In a bench chiller, 400 a year, two fans draw room air through a finned condenser that needs a support and duct. With x from the centre line, y back from the cabinet's front face and z up from the bench, the fins fill x ±61.7, y 30 to 74, z 20 to 282.5, and their 9.5 mm tubes run out through both sides in two rows of ten at 25 mm pitch, from z 32.5 at y 41 and from z 45 at y 62.7. The 120 mm fans, with 115 mm bores and M4 screws on a 105 mm square, sit behind y 100 at z 89 and 213; the base's top is at z 17.5 with screws from below at x ±50, y 86, a bulkhead rests on top at z 285 with M4 nuts at x ±50, y 38 and brings 75 N down at y 71, and foam seals stick to the sides from y 10 to 22.

Tube support, duct and fan mount can be one part. I fold a box with an open front from 1.5 mm DC01 steel, laser cut: a back plate with four flanges. Its corners stay open, so nothing is welded. Paint follows once the tubes are brazed.

The sides are the tube plates, each with twenty 9.5 mm holes in which the tubes are expanded. They run forward to y 10, 20 mm ahead of the fins, to guide the air and carry the seals.

The back plate has two 115 mm bores and eight clinch nuts. It stands 24.5 mm behind the fins, so the fans can also draw air from fins that lie outside their bores.

Top and bottom start at y 28 and clear the fins by 1 mm. The top hangs from the back plate alone, 122 mm wide. The bulkhead bends it by 75 N × 28.5 = 2140 N·mm; over 45.8 mm³ that is 47 MPa, well within mild steel's strength.

The part in build123d (millimetres):

```python
"""Condenser casing. Tube plates, air duct and fan plate in one box."""

import math
from build123d import *

X, Y, Z = Vector(1, 0, 0), Vector(0, 1, 0), Vector(0, 0, 1)
SIDES = (-1, 1)
HALF_W = 105
DEPTH = 480
T, CHASSIS_T = 1, 1.5  # panels and chassis, each bent to an inside radius of its thickness
FOOT_H = 15
SEAM_X = 78
RETURN = 19
SIDE_Y = 260
SIDE_FIX = 110
SOLE_SCREW = 18
TAP_PILOT = 3.2
CLINCH_M4 = 5.4
STUD_D = 4
PANEL_PIN_Y = 11
PANEL_PIN_Z = 549.5
REAR_SCREW_X, REAR_SCREW_ZS = 93, (60, 290, 520)
DECK_SCREW_YS, DECK_SCREW_Z = (60, DEPTH - 60), 549.5
BASE_Z = FOOT_H + T
CHASSIS_X = 98
FLOOR_Z = BASE_Z + CHASSIS_T
SHELF_Z = 407
BULKHEAD_Y = 70
POST_Y = 432
POST_SCREW_YS, LOW_SCREW_Z, HIGH_SCREW_Z = (POST_Y - 8, POST_Y + 8), BASE_Z + 14, SHELF_Z - 14
WALL_SCREW_YS, SHELF_SCREW_X, SILL_SCREW_X, SILL_SCREW_Z = (90, POST_Y), 74, 25, 298
TUBE_D = 9.5
TUBE_PITCH = 25
TUBES = 10
ROW_PITCH = TUBE_PITCH * math.sin(math.radians(60))
ROWS = [[(41 + row * ROW_PITCH, 32.5 + (k + row / 2) * TUBE_PITCH) for k in range(TUBES)] for row in (0, 1)]
FIN_YS = (30, 74)
CASING_X, CASING_FRONT, CASING_BACK, CASING_TOP = 65, 10, 100, 285
CASING_FIX_X, CASING_SCREW_Y, CASING_STUD_Y = 50, 86, 38
FAN_HOLES = 105
FAN_BORE = 115
FAN_ZS = (89, 213)
DRIER_X = 72
DRIER_Y = 130
DRIER_L = 80
CLIP_REACH = 17
SUCTION_AT = (42, 140)
PUMP_AT = Vector(SUCTION_AT[0], 205, 343)
PUMP_HOLES = [(s * 42, y) for s in SIDES for y in (75, 115)]


def at(point, axis=Z, x_dir=None):
    """The place of a piece whose own z axis points along axis."""
    return Plane(origin=point, x_dir=x_dir, z_dir=axis).location


def folded(points, way, length, t=T, radius=None):
    """Sheet bent at each corner of a line through its middle, and run out along way."""
    plane = Plane(points[0], z_dir=way)
    with BuildPart() as sheet:
        with BuildSketch(plane):
            with BuildLine():
                FilletPolyline(*[plane.to_local_coords(Vector(p)) for p in points], radius=radius or 1.5 * t)
            trace(line_width=t)
        extrude(amount=length, dir=way)
    return sheet.part


def pierce(places, d, reach=3):
    """Round holes through the sheet at each place."""
    with Locations(*places):
        Cylinder(d / 2, 2 * reach, mode=Mode.SUBTRACT)


TAPPERS = {
    "casing": [at((s * CASING_FIX_X, CASING_SCREW_Y, BASE_Z), -Z) for s in SIDES],
    "post foot": [at((s * CHASSIS_X, y, LOW_SCREW_Z), s * X) for s in SIDES for y in POST_SCREW_YS],
    "post head": [at((s * CHASSIS_X, y, HIGH_SCREW_Z), s * X) for s in SIDES for y in POST_SCREW_YS],
    "shelf": [at((s * SHELF_SCREW_X, BULKHEAD_Y, HIGH_SCREW_Z), -Y) for s in SIDES],
    "walls": [at((s * (HALF_W - SOLE_SCREW), y, FOOT_H), -Z) for s in SIDES for y in WALL_SCREW_YS],
    "sill": [at((s * SILL_SCREW_X, RETURN - T, SILL_SCREW_Z), -Y) for s in SIDES],
    "rear": [at((s * SHELF_SCREW_X, DEPTH, HIGH_SCREW_Z), Y) for s in SIDES],
}
GRILLE_BOLTS = [at((s * (HALF_W - SOLE_SCREW), SIDE_Y + e * SIDE_FIX, FOOT_H), -Z) for s in SIDES for e in SIDES]
DRIER_CLIP = Pos(DRIER_X, DRIER_Y + DRIER_L / 2, FLOOR_Z)
FAN_FIXES = [(sx * FAN_HOLES / 2, z + sz * FAN_HOLES / 2) for z in FAN_ZS for sx in SIDES for sz in SIDES]
CLINCH_NUTS = {
    **{wall: [*[at((s * (HALF_W - T), y, DECK_SCREW_Z), -s * X) for y in DECK_SCREW_YS],
              *[at((s * REAR_SCREW_X, DEPTH - 2 * T, z), -Y) for z in REAR_SCREW_ZS]] for wall, s in zip(("Left wall-1", "Right wall-1"), SIDES)},
    "Condenser casing-1": [at((x, CASING_BACK - CHASSIS_T, z), -Y) for x, z in FAN_FIXES],
    "Base-1": [*[p * at((0, 0, -T - CHASSIS_T), -Z) for p in GRILLE_BOLTS], DRIER_CLIP * at((-CLIP_REACH, 0, -CHASSIS_T), -Z)],
}
STUDS = {
    **{wall: [at((s * (SEAM_X + T), PANEL_PIN_Y, PANEL_PIN_Z), -s * X)] for wall, s in zip(("Left wall-1", "Right wall-1"), SIDES)},
    "Condenser casing-1": [at((s * CASING_FIX_X, CASING_STUD_Y, CASING_TOP - CHASSIS_T)) for s in SIDES],
    "Shelf-1": [at((PUMP_AT.X + x, PUMP_AT.Y + y, SHELF_Z), -Z) for x, y in PUMP_HOLES],
}

m = CHASSIS_T / 2
x, y, low, high, lip = CASING_X - m, CASING_BACK - m, FLOOR_Z + m, CASING_TOP - m, FIN_YS[0] - 2
bend = 2 * CHASSIS_T + 1
with BuildPart() as casing:
    add(folded([(*p, FLOOR_Z + bend) for p in ((-x, CASING_FRONT), (-x, y), (x, y), (x, CASING_FRONT))], Z, CASING_TOP - FLOOR_Z - 2 * bend, CHASSIS_T))
    add(folded([(bend - CASING_X, *p) for p in ((lip, low), (y, low), (y, high), (lip, high))], X, 2 * (CASING_X - bend), CHASSIS_T))
    pierce([at((s * x, *p), X) for s in SIDES for row in ROWS for p in row], TUBE_D)
    pierce([at((0, y, z), Y) for z in FAN_ZS], FAN_BORE)
    pierce(CLINCH_NUTS["Condenser casing-1"], CLINCH_M4)
    pierce(STUDS["Condenser casing-1"], STUD_D)
    pierce(TAPPERS["casing"], TAP_PILOT, 4)

result = casing.part
```
